A folding portal stands upright on two stays, and each needs a foot that rests on a rail and is caught there by a spring latch; a push on the portal can lift one foot with 400 N. The rail is 20 mm wide; measured forward from the latch's front face, a bevelled 8 mm bolt sticks out 10 mm with its axis 14 mm above the rail, a keeper plate begins at 43.5 mm, and the stay, a 15 mm square tube leaning 33 degrees with its top toward the latch, has an axis that would meet the rail at 31 mm. It should latch by itself as the portal comes up, in dust and rain, and 400 are needed a year.

The foot needs a level face for the rail and an upright one for the bolt, which is an angle section. I saw 20 mm lengths of S235 angle, 4 mm thick, to match the rail's width. The sole is 40 mm long and fits between latch and keeper with 2 and 1.5 mm to spare.

The heel is 25 mm high. At that height the leaning stay's rear face just meets it, so a weld there closes a triangle with the sole.

Coming down, the heel pushes the bevelled bolt back, which then springs into a slot. The slot is 9.5 mm high, so the foot has little rattle, and 14 mm wide, which allows 3 mm of sideways error each way.

Lifted with 400 N, the sole bends at the heel with 400 N x 22.4 mm on 53 mm³, or 168 MPa, even if the upper weld is ignored.

The part in build123d (millimetres):

```python
"""Stay foot."""

from functools import cache
from build123d import *

RAIL = 20
RAIL_Z = 850
FOOT = (40, 25, 4)
LATCH_Z = 864


def outline(points, r=0, plane=Plane.XY):
    """A polygon with corners of radius r."""
    with BuildSketch() as shape:
        Polygon(*points, align=None)
        if r:
            fillet(shape.vertices(), r)
    return plane * shape.sketch


FOOT_SLOT = (14, 9.5)


@cache
def make_stay_foot():
    """A length of angle: its sole stands on the rail, and the latch's bolt enters a slot across its heel.
    x runs forward from the heel's back, which stands 2 ahead of the latch's front face, and y runs up from the rail."""
    sole, heel, t = FOOT
    with BuildPart() as foot:
        extrude(outline([(0, 0), (sole, 0), (sole, t), (t, t), (t, heel), (0, heel)]), amount=RAIL / 2, both=True)
        with BuildSketch(Plane.YZ):
            with Locations((LATCH_Z - RAIL_Z, 0)):
                SlotOverall(*FOOT_SLOT, rotation=90)
        extrude(amount=t, mode=Mode.SUBTRACT)
    return foot.part


result = make_stay_foot()
```
